- 100,000 a year, for an indoor gland that grips steel wire armour of 1.6 or 2.0 mm.
- This part screws onto the gland's body and squeezes the splayed wires against a knurled cone. The wires must not turn with it.
- Positions run from this part's front face toward the cable, with the part fully home and no cable in:
  - body flange 1.6 mm in front of the face;
  - M39 x 1.5 outside thread from 0.4 to 7.7 mm;
  - conical seat, 25° a side, 37 mm across at 8.3 mm and 35.4 mm at 10.0 mm;
  - armour cone, 25° a side, 33 mm at 10.0 mm and 29.7 mm at 13.5 mm;
  - nose ending at 16.0 mm, to be covered.
- An outer sheath of up to 33.5 mm passes through.
- Proof torque 110 N m by spanner, set to 42.4 mm; the squeeze on the wires then reaches 26.5 kN.
- Room: 55 mm across, 19 mm long.

Bursting is the main load. The outward part of 26.5 kN puts 26.5 × cos 25° / 2π = 3.8 kN of hoop tension into the ring. Through the flats its section is 39 mm², so the mean is about 98 MPa. Metal beside the taper takes more, so the proof torque must be tested.

The taper has 25° a side, parallel to the cone, and is left smooth so that it slides over the wires. It runs from 37.3 to 34 mm and lands on the body's seat when empty. Behind it, a collar 40.5 mm across with a 3.25 mm wall backs it against bursting. The thinnest wall, 1.5 mm, is over the thread's inner end at the flats.

The throat is 34 mm, and the length of 16.2 mm just covers the nose.

The blank is hot stamped in brass CW617N with 1.5° draft on the hexagon. The collar is turned first and then holds the nut while thread, taper and throat are cut.

The model, in FreeCAD:

```python
"""Gland nut."""

import FreeCAD as App
import Part
from FreeCAD import Vector
from math import cos, radians, sin, tan

THREAD_LEAD = 1  # chamfer at the start of an outside thread
COUNTERSINK = 0.2  # beyond the major diameter of an inside thread
ACROSS_FLATS = 42.4  # at the parting of the dies
RIM_R = 25  # a radius beyond the hexagon's corners
FLANGE_L = 4.4
REAR_D = 39  # M39 x 1.5
REAR_L = 9.3  # from the flange, with its relief
LAND_L = 0.6  # keeps the thread clear of the run-out in the nut
CONE_ANGLE = 25  # a side, on the cone and in the nut; steep, to keep the bursting force low
NUT_L = 16.2
NUT_HEX_L = 11.6  # to the root of the collar
NUT_DRAFT = 1.5
NUT_CORNER_D = 46  # over the blunted corners
NUT_FACE_D = 42.6
NUT_CHAMFER_ANGLE = 30  # from the face, at the corners and into the thread
NUT_BACK_ANGLE = 20
COLLAR_D = 40.5
COLLAR_CHAMFER = 0.3
NUT_THREAD_L = 8  # with its run-out
THROAT_D = 34  # BS 6121-1:1989: passes an outer sheath of 33.5
THROAT_CHAMFER = 0.5
NUT_GAP = 1.6


def rise(run, angle):
    return run * tan(radians(angle))


def taper_l(large_d, small_d):
    return (large_d - small_d) / 2 / tan(radians(CONE_ANGLE))


SEAT_D = REAR_D - 2 * THREAD_LEAD
REAR_Z = FLANGE_L + REAR_L
SEAT_Z = REAR_Z + LAND_L
THROAT_Z = SEAT_Z - FLANGE_L - NUT_GAP + taper_l(SEAT_D, THROAT_D)
TAPER_D = THROAT_D + 2 * rise(THROAT_Z - NUT_THREAD_L, CONE_ANGLE)


def hexagon(across_flats, z):
    """A hexagonal wire at height z, with a corner on +x."""
    r = across_flats / 2 / cos(radians(30))
    corners = [Vector(r * cos(radians(a)), r * sin(radians(a)), z) for a in range(0, 360, 60)]
    return Part.makePolygon(corners + corners[:1])


def turned(*points):
    """The solid turned about Z from a profile of (radius, z) points."""
    profile = [Vector(0, r, z) for r, z in points]
    face = Part.Face(Part.makePolygon(profile + profile[:1]))
    return face.revolve(Vector(0, 0, 0), Vector(0, 0, 1), 360)


# Hexagon, with its corners chamfered at both ends
draft = rise(NUT_HEX_L, NUT_DRAFT)
nut = Part.makeLoft([hexagon(ACROSS_FLATS, 0), hexagon(ACROSS_FLATS - 2 * draft, NUT_HEX_L)], True, True)
nut = nut.common(turned((0, 0), (NUT_CORNER_D / 2, 0), (NUT_CORNER_D / 2 - draft, NUT_HEX_L), (0, NUT_HEX_L)))
front_drop = rise(RIM_R - NUT_FACE_D / 2, NUT_CHAMFER_ANGLE)
back_drop = rise(RIM_R - COLLAR_D / 2, NUT_BACK_ANGLE)
nut = nut.common(turned((0, 0), (NUT_FACE_D / 2, 0), (RIM_R, front_drop),
                        (RIM_R, NUT_HEX_L - back_drop), (COLLAR_D / 2, NUT_HEX_L), (0, NUT_HEX_L)))

# Collar, which backs the taper against bursting
collar = turned((0, NUT_HEX_L), (COLLAR_D / 2, NUT_HEX_L), (COLLAR_D / 2, NUT_L - COLLAR_CHAMFER),
                (COLLAR_D / 2 - COLLAR_CHAMFER, NUT_L), (0, NUT_L))
nut = nut.fuse(collar).removeSplitter()

# Thread, the taper under the hexagon that presses the wires on the cone, and throat
bore = turned((0, 0), (REAR_D / 2 + COUNTERSINK, 0), (REAR_D / 2, rise(COUNTERSINK, NUT_CHAMFER_ANGLE)),
              (REAR_D / 2, NUT_THREAD_L), (TAPER_D / 2, NUT_THREAD_L),
              (THROAT_D / 2, THROAT_Z), (THROAT_D / 2, NUT_L - THROAT_CHAMFER),
              (THROAT_D / 2 + THROAT_CHAMFER, NUT_L), (0, NUT_L))
nut = nut.cut(bore).removeSplitter()

result = nut
Part.show(result)
```
